A robot hangs from an upright column that turns in a housing. The cap closes the housing and keeps the upper bearing in, so the robot's weight passes through it.

Datum: the column's axis, z = 0 on the housing's top face.
- Housing 94 mm outside, bore 78 mm, six M4 threads on an 86 mm circle, the first at 30 degrees, 7.5 mm deep.
- Bearing top at z = −2. Its outer ring's land runs from 73.7 to 78 mm; its seal, from there in to 65.9 mm, lies 0.4 mm lower, and everything inside that turns.
- The column is 66 mm in diameter and turns half round each way at 4 rpm.
- The bearing pushes up with 490 N. Tightening the cap must not preload its balls.
- Rain runs down the column and must stay out.
- 20 a year.

Only the bearing's outer ring may touch the cap. A spigot 1.7 mm deep, from 73 to 77.96 mm across, reaches down over that ring and stops 0.3 mm short of it. The screws therefore pull the flange onto the housing and never squeeze the balls. Inside the spigot the face is 0.7 mm higher, clear of the turning ring.

The flange is 6 mm thick. Six M4 screws share 490 N, about 82 N each, and the thickness leaves room for a seal groove in the 66.4 mm bore. The groove is 69.4 mm across and 2.7 wide. A 66 × 2 O-ring has 1.7 mm of height there, a squeeze of 15%, which suits a slow shaft.

It is turned from 6061-T6, with spigot, bore and groove in one chucking, so the seal runs true to the bearing. The screw holes are drilled afterwards.

The model, in CadQuery:

```python
"""Turn cap."""

import cadquery as cq

CLEAR = {2: 2.4, 3: 3.4, 4: 4.5, 5: 5.5, 6: 6.6, 8: 9}
LEAD_IN = 0.5
FIT = 0.04
B6812 = (60, 78, 10)
HOUSE_D = 94
HOUSE_PCD = 86
CAP_T = 6
CAP_SPIGOT = 2
END_PLAY = 0.3
CAP_GROOVE_D = 69.4
CAP_GROOVE = (1.3, 4)
COLUMN_D = 66

bore, (low, high), spigot = COLUMN_D + 0.4, CAP_GROOVE, END_PLAY - CAP_SPIGOT

recess = cq.Workplane("XY", origin=(0, 0, spigot)).circle((B6812[1] - 5) / 2).extrude(-1 - spigot)
groove = cq.Workplane("XY", origin=(0, 0, low)).circle(CAP_GROOVE_D / 2).extrude(high - low)

cap = (
    cq.Workplane("XY", origin=(0, 0, spigot))
    .circle((B6812[1] - FIT) / 2)
    .extrude(-spigot)
    .faces("<Z")
    .edges()
    .chamfer(LEAD_IN)
    .union(cq.Workplane("XY").circle(HOUSE_D / 2).extrude(CAP_T))
    .faces(">Z")
    .workplane(origin=(0, 0, CAP_T))
    .hole(bore)
    .faces(">Z")
    .edges()
    .chamfer(LEAD_IN)
    .cut(recess)
    .cut(groove)
)

screw_holes = (
    cq.Workplane("XY")
    .polarArray(HOUSE_PCD / 2, 30, 360, 6)
    .circle(CLEAR[4] / 2)
    .extrude(CAP_T)
)

result = cap.cut(screw_holes)
```
